Each leg of a robot hangs on two links. A pair of these plates, inner faces 60 mm apart, joins the leg's steering column to them. Positions are (y, z): y from the steering axis toward the chassis, z from the floor.

- Column: clamped between the plates by 10 mm studs at (41, 217) and (41, 243).
- Links, 20 mm across the eyes, on 10 mm pins at (162, 130) and (124, 229). Two dampers share the lower pin.
- A folded web is welded between the plates against fore-and-aft loads.
- The dampers' eyes leave 4.5 mm for each plate's thickness.
- The steering head and motor lie above z = 254.
- The turning tyre sweeps a radius of 105 mm up to z = 180.
- Worst load: 1,080 N up at the tyre, at y = -32, shared by two plates.
- Road spray. 360 a year.

Four holes and two obstacles draw this plate. It runs almost level from the studs to the upper pin, under the motor, with its top at z = 253 or lower. Then it slopes down and away to the lower pin, outside the tyre's sweep.

The dampers allow 4.5 mm, so it is 4 mm thick. A window between studs and pins saves weight and leaves strips 11 to 13 mm high. There the wheel load causes about 140 MPa, bending of the strips included. S355 leaves a margin of 2.5 for braking and side loads.

Laser cutting gives any outline without tooling, and both plates of a pair are the same flat part. Rounded ends keep 7 mm or more of metal round the two link pins. The four 10 mm holes are reamed in line after the pair has been welded to its web, because the heat would pull holes finished earlier out of line. Powder coat follows, with the four holes plugged, because a coat inside them would keep the pins and studs out.

CAD program (CadQuery, mm):

```python
"""Knuckle plate."""

import cadquery as cq

PLATE_T = 4
LOWER_PIVOT, UPPER_PIVOT = (162, 130), (124, 229)
PIN_D = 10
STUDS_AT = [(41, 217), (41, 243)]
WEB_Z = 211
HEAD_Z = 254


def profile(points, thickness):
    """A plate through (y, z) corners; a third number rounds that corner."""
    plate = cq.Workplane("YZ").polyline([p[:2] for p in points]).close().extrude(thickness)
    for y, z, radius in points:
        corner = cq.selectors.NearestToPointSelector((thickness / 2, y, z))
        plate = plate.edges("|X").edges(corner).fillet(radius)
    return plate


KNUCKLE_HOLES = [LOWER_PIVOT, UPPER_PIVOT] + STUDS_AT


def make_knuckle_plate():
    low, top = WEB_Z - 5, HEAD_Z - 1
    plate = profile([(30, low, 8), (114, low, 12), (153, 118, 11), (179, 118, 11), (136, 241, 12), (62, top, 10), (30, top, 8)], PLATE_T)
    window = profile([(58, 219, 6), (108, 219, 5), (108, 234, 5), (58, 242, 6)], PLATE_T)
    holes = cq.Workplane("YZ").pushPoints(KNUCKLE_HOLES).circle(PIN_D / 2).extrude(PLATE_T)
    return plate.cut(window).cut(holes)


result = make_knuckle_plate()
```
